The outer wing panels plug on for transport. This rib closes the fixed wing at that joint, holds the skins in shape and gives the panel a flat face to butt against.

Use the leading edge on the chord line as datum. The section between the skins has a chord of 345 mm. It runs from about 36 mm above the line to 13 mm below, with a nearly flat lower face. The main spar, 40 mm in diameter, ends flush with the joint at 100.3 aft and 12 up. A 12 mm electrical socket sits at 170.3 aft and 12 up. A 10 mm locking pin from the panel enters at 215.3 aft and 7 up, into a block glued behind the rib.

The spar takes the bending. Panel twist reaches about 15 N m, or 130 N at the pin. Two per aircraft, 100 a year; the face may get wet when the panel is off.

I choose 6 mm plywood, laser-cut. It bonds to both skins and to the pin's block, and its thickness gives the butt joint a firm edge.

Bare plywood would swell where the open joint gets wet. So once the rib is bonded in, its outer face, its aft end and the pin's hole are varnished, with the socket and the spar's end masked. The aft end is 5.5 mm high, is bonded to nothing and lies open between the skins. The hole gets a single coat, 0.05 mm thick at most, so that the pin still slides.

The outline lies 0.15 mm inside the skins for glue and ends at 92% of the chord. The web stays whole apart from three holes, since it closes the wing and passes the pin's 130 N into the skins.

The holes are 40.2 mm for the spar, 12.2 mm for the socket and 10.2 mm for the pin. Each is cut with 0.2 mm of play, so the spar can be bonded and the panel still slides on by hand. The varnish takes up to 0.1 mm of the pin's play and leaves at least 0.1 mm.

The spar nearly fills the section: about 4 mm of wood remains above it and 2.4 mm below. Those thin bridges would be weak alone. They are acceptable because they are glued to the spar on one side and to a skin on the other.

CAD program (FreeCAD, mm):

```python
"""Joint rib, which ends the fixed wing at the transport joint.

x runs aft and y up. The leading edge lies at x = -15.3, so places aft of it are 15.3 more than their x.
"""

import FreeCAD as App
import Part
from FreeCAD import Vector
from math import cos, radians, sin, tan

BOND = 0.15  # glue line under a skin
SLIP = 0.2  # play of a bonded tube in its hole
SOCKET_D = 12
WING_FOIL = ([(0.024, 55), (0.1, 32), (0.34, 14), (0.76, 0)], 9.5), ([(0.024, 50), (0.045, 20), (0.12, 5), (0.6, 0)], 2.5)  # 14% thick, 4% camber
ROOT_LE, ROOT_CHORD, TAPER_X, TIP_X, TIP_LE, TIP_CHORD = -32, 400, 1200, 2400, 8, 268
JOINT_X = 1700  # transport joint of the plug-in panels
SPAR_D = 40
SPAR_AT = (85, 12)
JOINER_D = 30
END_RIB_T = 6
WING_WAY = (155, 12)
LOCK_AT = (200, 7)
LOCK_D = 10


def polar(r, angle):
    return Vector(r * cos(radians(angle)), r * sin(radians(angle)), 0)


def foil_side(foil, side, le, chord, out, end):
    """Curves of one side, from the leading edge aft."""
    chain, slope = foil[side < 0]
    at, angle, curves = Vector(le, 0, 0), 90, []
    for r, to in [*chain, (None, -slope)]:
        r = r * chord if r else ((le + chord - at.x) * tan(radians(slope)) - at.y) / (1 / cos(radians(slope)) - 1)
        centre = at - polar(r, angle + 90)
        points = [centre + polar(r + out, a + 90) for a in (angle, (angle + to) / 2, to)]
        curves.append(Part.Arc(*(Vector(p.x, side * p.y, 0) for p in points)))
        at, angle = centre + polar(r, to + 90), to
    tail = (1 - end) * chord * tan(radians(slope)) + out / cos(radians(slope))
    return [*curves, Part.LineSegment(curves[-1].EndPoint, Vector(le + end * chord, side * tail, 0))]


def foil_face(foil, le, chord, out, end):
    upper = foil_side(foil, 1, le, chord, out, end)
    lower = foil_side(foil, -1, le, chord, out, end)
    # both sides have the same nose radius, so one arc rounds the leading edge
    nose = Part.Arc(lower[0].EndPoint, upper[0].StartPoint, upper[0].EndPoint)
    tail = Part.LineSegment(upper[-1].EndPoint, lower[-1].EndPoint)
    curves = [nose, *upper[1:], tail, *reversed(lower[1:])]
    return Part.Face(Part.Wire([c.toShape() for c in curves]))


def wing_at(x):
    """Aerofoil, leading edge and chord at a station of the wing."""
    f = max(x - TAPER_X, 0) / (TIP_X - TAPER_X)
    return WING_FOIL, ROOT_LE + f * (TIP_LE - ROOT_LE), ROOT_CHORD + f * (TIP_CHORD - ROOT_CHORD)


def pierce(plate, d, point):
    return plate.cut(Part.makeCylinder(d / 2, END_RIB_T + 2, Vector(*point, -1)))


RIB_END = 0.92
spar_d = SPAR_D

rib = foil_face(*wing_at(JOINT_X + (END_RIB_T if spar_d == JOINER_D else 0)), -BOND, RIB_END)
rib = rib.extrude(Vector(0, 0, END_RIB_T))
rib = pierce(rib, spar_d + SLIP, SPAR_AT)
rib = pierce(rib, SOCKET_D + SLIP, WING_WAY)
rib = pierce(rib, LOCK_D + SLIP, LOCK_AT)  # varnish takes up to half of this play

result = rib
Part.show(result)
```
